All leads of a router enter through a box 650 mm long, 500 mm wide and 613 mm high on the bed's left end; this part is its front side and its end wall, in one. A rear sheet, a floor and the bed's end plate close the other sides, and a lid lies on top, with M5 screws 60 and 350 mm from the bed and 22 mm in from the front. The end wall takes two 24-pole sockets (openings 36 x 112 mm, four M4 screws each at 32 x 130 mm) centred 70 mm either side of the middle and 400 mm up. It also takes two M16 hose couplings 20 mm either side of the middle at 250 mm, and four M6 earth studs at 500 mm, 120 to 210 mm behind the middle. The studs' washers and lugs lie on the wall's inside and need bare metal there, since the wall joins the four earths. Chips and dust must stay out. Yearly need: 100.

Two walls that meet at a corner make one bent sheet, which saves a weld on the visible edge and keeps dust out there. I use 3 mm S235, laser-cut with all openings and folded with a 3 mm inside radius. It can then be welded to floor, rear sheet and bed and painted with them.

The lid needs threads that 3 mm sheet can't give well. So the front wall has a 36 mm flange folded inward at the top, with two 6.4 mm holes for M5 clinch nuts.

Flange and corner bend would collide where they meet. The flange therefore stops 14 mm short of the end, and both walls are cut back 14 mm from the corner over the top 14 mm. The rest of the end wall runs up to full height, so the lid bears on it. Left open, the relief would let in chips and dust at that corner under the lid, through a gap 14 mm high and 14 mm along each wall. A corner piece closes it: 3 mm sheet, 14 mm high with two 14 mm legs, bent like the corner below and welded in all round, flush with walls and top.

Sockets, couplings and studs get plain clearance holes, because their nuts sit inside. Round each earth stud's hole the inside is masked before painting, 15 mm across, because paint would break the earth connection.

CAD program (build123d, mm):

```python
"""Supply box."""

import math
from functools import cache
from build123d import *

CLEAR = {3: 3.4, 4: 4.5, 5: 5.5, 6: 6.6, 8: 9, 10: 11}  # clearance holes
BOX_L = 650
BOX_W = 500
BOX_H = 613
BOX_T = 3
BOX_FLANGE = 36
BOX_RELIEF = 14
BOX_SCREWS = [(x, y) for x in (-350, -60) for y in (-228, 228)]
SOCKET_AT, SOCKET_CUT, SOCKET_SCREWS = ((-70, 400), (70, 400)), (36, 112), 65  # 24-pole heavy-duty housings
EARTH_Y, EARTH_Z = (120, 150, 180, 210), 500  # studs for the supply, the gantry, the carriage and the lid
COUPLING_AT, COUPLING_D = ((-20, 250), (20, 250)), 16  # coolant in and out
CLINCH_HOLE = 6.4
RIGHT = (1, 0, 0)
UP = (0, 0, 1)
DOWN = (0, 0, -1)
BOTH = (-1, 1)
CUT = Mode.SUBTRACT
ON_Z = (Align.CENTER, Align.CENTER, Align.MIN)


def outline(points):
    """A face through (x, y) or (x, y, corner radius)."""
    marks = []
    for before, here, after in zip([points[-1], *points], points, [*points[1:], points[0]]):
        corner, radius = Vector(here[:2]), here[2] if len(here) > 2 else 0
        a, b = (Vector(before[:2]) - corner).normalized(), (Vector(after[:2]) - corner).normalized()
        half = math.radians(a.get_angle(b)) / 2
        reach = radius / math.tan(half)
        marks.append([corner + a * reach, corner + (a + b).normalized() * (radius / math.sin(half) - radius), corner + b * reach] if radius else [corner])
    edges = []
    for mark, following in zip(marks, [*marks[1:], marks[0]]):
        edges += [Edge.make_three_point_arc(*mark)] if len(mark) > 1 else []
        edges += [Edge.make_line(mark[-1], following[0])] if (mark[-1] - following[0]).length > 1e-6 else []
    return Face(Wire(edges))


def oblong(x0, x1, y0, y1, radius=0):
    return outline([(x0, y0, radius), (x1, y0, radius), (x1, y1, radius), (x0, y1, radius)])


def fold(points, thickness, radius):
    """The section of a bent sheet: one face runs through the points, the sheet lies to their left. A third number is that bend's own inside radius."""
    ways = [(Vector(b[:2]) - Vector(a[:2])).normalized() for a, b in zip(points, points[1:])]
    near, far = [], []
    for point, a, b in zip(points, [ways[0], *ways], [*ways, ways[-1]]):
        inside, turn = point[2] if len(point) > 2 else radius, a.cross(b).Z
        across = Vector(point[:2]) + Vector(-a.Y - b.Y, a.X + b.X) * (thickness / (1 + a.dot(b)))
        near.append((*point[:2], inside + thickness * (turn > 0) if abs(turn) > 1e-9 else 0))
        far.append((across.X, across.Y, inside + thickness * (turn < 0) if abs(turn) > 1e-9 else 0))
    return outline(near + far[::-1])


def along_x(sketch, x0, x1, mode=Mode.ADD):
    """Extrudes a sketch in y and z."""
    extrude(Plane.YZ.offset(x0) * sketch, x1 - x0, dir=RIGHT, mode=mode)


def along_z(sketch, z0, z1, mode=Mode.ADD):
    extrude(Plane.XY.offset(z0) * sketch, z1 - z0, dir=UP, mode=mode)


def block(x0, x1, y0, y1, z0, z1, mode=Mode.ADD):
    along_z(oblong(x0, x1, y0, y1), z0, z1, mode)


def rounds(d, length, starts, way, mode=Mode.ADD):
    with Locations(*[Plane(start, z_dir=way).location for start in starts]):
        Cylinder(d / 2, length, align=ON_Z, mode=mode)


def holes(d, depth, starts, way):
    rounds(d, depth, starts, way, CUT)


@cache
def make_supply_box():
    """Front and end; its open side is welded to the bed's left end."""
    half, neck = BOX_W / 2, BOX_H - BOX_RELIEF
    with BuildPart() as box:
        along_z(fold([(-BOX_L, half), (-BOX_L, -half), (0, -half)], BOX_T, BOX_T), 0, neck)
        along_x(fold([(BOX_FLANGE - half, BOX_H), (-half, BOX_H), (-half, neck)], BOX_T, BOX_T), BOX_RELIEF - BOX_L, 0)
        block(-BOX_L, BOX_T - BOX_L, BOX_RELIEF - half, half, neck, BOX_H)
        along_z(fold([(-BOX_L, BOX_RELIEF - half), (-BOX_L, -half), (BOX_RELIEF - BOX_L, -half)], BOX_T, BOX_T), neck, BOX_H)  # corner piece, welded into the relief
        holes(CLINCH_HOLE, BOX_T, [(x, y, BOX_H) for x, y in BOX_SCREWS if y < 0], DOWN)
        for y, z in SOCKET_AT:
            along_x(Pos(y, z) * oblong(-SOCKET_CUT[0] / 2, SOCKET_CUT[0] / 2, -SOCKET_CUT[1] / 2, SOCKET_CUT[1] / 2, 2), -BOX_L, BOX_T - BOX_L, CUT)
        holes(CLEAR[6], BOX_T, [(-BOX_L, y, EARTH_Z) for y in EARTH_Y], RIGHT)
        holes(COUPLING_D + 0.5, BOX_T, [(-BOX_L, y, z) for y, z in COUPLING_AT], RIGHT)
        holes(CLEAR[4], BOX_T, [(-BOX_L, y + dy, z + dz) for y, z in SOCKET_AT for dy, dz in SOCKET_HOLES], RIGHT)
    return box.part


SOCKET_HOLES = [(y, side * SOCKET_SCREWS) for y in (-16, 16) for side in BOTH]

result = make_supply_box()
```
